On the way up a feeder bowl, caps that stand on edge must be thrown back into the heap. A wiper does the pushing; this length of track has to let them fall. The caps are 20 mm across and 13 high, and only those lying flat against the wall should stay.

The bowl is 390 mm inside, with a 3 mm wall. Angles run anticlockwise from above, heights from the face under the bowl, and caps move clockwise. The running face is banked 8° down toward the wall. There it is 93.8 mm high at 355° and 105.1 at 273°, and joins further track at both ends. The wiper hangs about 15 mm over the finished running face and slants inward; at its tip, at 326°, its inner face stands 21 mm from the wall.

It carries only the row of caps, 1.3 g each, at 88 Hz in dry air. 200 pieces a year are wanted, made without dies.

The width decides everything here. A flat cap leans on the wall at its top, so its base reaches 20 + 13 x tan 8° = 21.8 mm out. A cap on edge is 13 mm thick. Once the wiper's tip has pushed it aside, its middle is 21 + 6.5 = 27.5 mm from the wall.

A track 26 mm wide lies between the two. The flat cap keeps 4 mm to spare, while the one on edge has its weight beyond the rim and drops. At 32 mm wide the track would still hold it up. A second flat row, with its centre at about 32 mm, falls as well.

The piece runs 82° and climbs 11.4 mm. It goes on 53° past the wiper's tip, so caps that teeter there have time to fall. It is 3 mm 304 flat bar, as thick as the wall, wound on edge with square ends. That stretches the outer edge by 13/182 = 7 % and needs no die. Lining follows the welding.

The part in FreeCAD (millimetres):

```python
"""Scallop track. Narrow under the wiper, so that what this sweeps aside falls back into the bowl.

The origin lies on the bowl's axis, 252 mm below the face under the bowl.
"""

import math
import FreeCAD as App
import Part
from FreeCAD import Vector

BOWL_R = 195
NARROW_W = 26
TRACK_T = 3
TRACK_PITCH = 50
TRACK_BANK = 8
TRACK_TOP = 384.5
EXIT_ANGLE = 76
SCALLOP_START, SCALLOP_END = 355, 273


def tan(angle):
    return math.tan(math.radians(angle))


def track_z(angle, radius=BOWL_R):
    """Height of the running face of the inner track."""
    return TRACK_TOP - (angle - EXIT_ANGLE) * TRACK_PITCH / 360 + (BOWL_R - radius) * tan(TRACK_BANK)


def along_helix(section, start, end, z, pitch):
    """Sweeps an upright section from one angle up to another; its heights count from z at the start."""
    place = App.Placement(Vector(0, 0, z), App.Rotation(Vector(0, 0, 1), start))
    helix = Part.makeHelix(pitch, abs(end - start) * pitch / 360, BOWL_R, 0, end < start)
    path = Part.Wire(helix.Edges)
    return path.makePipeShell([section], True, True).transformed(place.toMatrix())


def along_track(section, start, end):
    """Clockwise up the inner track; heights count from its seam with the wall."""
    return along_helix(section, start, end, track_z(start), TRACK_PITCH)


width = NARROW_W
start = SCALLOP_START
end = SCALLOP_END

section = Part.makePolygon([
    Vector(BOWL_R, 0, 0),
    Vector(BOWL_R - width, 0, 0),
    Vector(BOWL_R - width, 0, -TRACK_T),
    Vector(BOWL_R, 0, -TRACK_T),
    Vector(BOWL_R, 0, 0),
])
section.rotate(Vector(BOWL_R, 0, 0), Vector(0, 1, 0), TRACK_BANK)

result = along_track(section, start, end)
Part.show(result)
```
